Two of these cut the grass under a slope mower. Each hangs freely from a shouldered bolt, 18 mm in diameter, 200 mm from the engine's shaft, below a flat 6 mm carrier arm whose end has a 24 mm radius. The bolt's shoulder length will be made to suit the blade.

The shaft turns at 3,000 rpm, clockwise seen from above. The pair must cut a circle of 550 mm. Around them is a steel skirt of 288 mm inside radius, and a blade may swing back when it hits a stone; no corner may touch the skirt then. About 35 mm above the blade's underside is a fixed guard.

Grass should be lifted before the cut and thrown clear after it. The blade must stand out straight at speed, take stones without shattering, and be sharpened in a workshop. 800 a year.

Hitting stones at 86 m/s calls for toughness with a usable edge: C45, 5 mm thick, hardened to 44 HRC. It is laser-cut, its wing is bent while soft, then it is hardened and the edge ground.

The outer leading corner is 74 mm out and 25 mm ahead of the pivot, a 275 mm cutting radius. It is 78 mm from the pivot, so about 10 mm stays free to the skirt at any swing.

The trailing wing rises at 30 degrees and moves air to lift the grass. It also balances the leading edge, so the blade runs radially. Its top is 17 mm above the underside, well below the guard.

The 30 degree bevel is on top, which puts the edge lowest, with a 0.5 mm land. The hole is 18.5 mm, for free swing. At about 0.140 kg and 226 mm radius the pull is 3.1 kN; the 140 mm² beside the hole sees 22 MPa.

One corner needs a relief: 38 mm out on the centre line, the wing's inner edge meets the heel, just where the bend ends. From a sharp notch there, hardening or a stone could start a crack and throw the wing off, so the laser-cut outline has a 6 mm round relief centred on that corner; it leaves 22 mm of the blade's width.

The part in OpenSCAD (millimetres):

```openscad
// Blade.

$fn = 96;

CUT_D = 550;
BLADE_PIVOT = 200;
BLADE_T = 5;
BLADE_HALF = 25;
BLADE_PIN = 18;
BLADE_PLAY = 0.5;
BEVEL = 30;
EDGE_LAND = 0.5;
BLADE_TIP = floor(sqrt(pow(CUT_D / 2, 2) - pow(BLADE_HALF, 2)) - BLADE_PIVOT + 0.5);
// the wing balances the edge, so the blade runs radial; no corner swings within 9 of the skirt
WING_X = [38, 68];
WING_L = 25;
WING_ANGLE = 30;
WING_R = 10;
WING_RELIEF = 6;  // rounds the notch between wing and heel, where a crack could start

eps = 0.01;

function polar(r, angle) = [r * cos(angle), r * sin(angle)];

// The section of the bent wing: x runs across the blade, y is up, WING_R is the inside radius.
module wing_section() {
    outer = WING_R + BLADE_T;
    knee = outer * tan(WING_ANGLE / 2);
    end = [knee, 0] + polar(WING_L, WING_ANGLE);
    centre = [0, outer];
    steps = 12;

    polygon(concat(
        [[-BLADE_HALF / 2, 0]],
        [for (i = [0:steps])
            let (a = WING_ANGLE * i / steps)
            centre + outer * [sin(a), -cos(a)]],
        [end, end + BLADE_T * [-sin(WING_ANGLE), cos(WING_ANGLE)]],
        [for (i = [steps:-1:0])
            let (a = WING_ANGLE * i / steps)
            centre + WING_R * [sin(a), -cos(a)]],
        [[-BLADE_HALF / 2, BLADE_T]]
    ));
}

// Its origin is its pivot; +x is outward and -y leads. The wing rises from the centre line.
module blade_blank() {
    heel = polar(BLADE_HALF, acos(BLADE_HALF / WING_X[0]));

    difference() {
        union() {
            linear_extrude(BLADE_T)
                difference() {
                    union() {
                        circle(BLADE_HALF);
                        polygon([
                            [0, -BLADE_HALF],
                            [BLADE_TIP, -BLADE_HALF],
                            [WING_X[1], 0],
                            [WING_X[0], 0],
                            heel
                        ]);
                    }
                    circle(d = BLADE_PIN + BLADE_PLAY);
                }
            translate([WING_X[0], 0, 0])
                rotate([90, 0, 90])
                    linear_extrude(WING_X[1] - WING_X[0])
                        wing_section();
        }
        translate([WING_X[0], 0, -eps])
            cylinder(d = WING_RELIEF, h = BLADE_T + WING_L);
    }
}

module bevel_cutter() {
    run = (BLADE_T - EDGE_LAND) / tan(BEVEL);
    rise = eps * tan(BEVEL);

    translate([-BLADE_TIP, 0, 0])
        rotate([90, 0, 90])
            linear_extrude(2 * BLADE_TIP + 1)
                polygon([
                    [-BLADE_HALF - eps, EDGE_LAND - rise],
                    [run - BLADE_HALF + eps, BLADE_T + rise],
                    [-BLADE_HALF - eps, BLADE_T + rise]
                ]);
}

difference() {
    blade_blank();
    bevel_cutter();
}
```
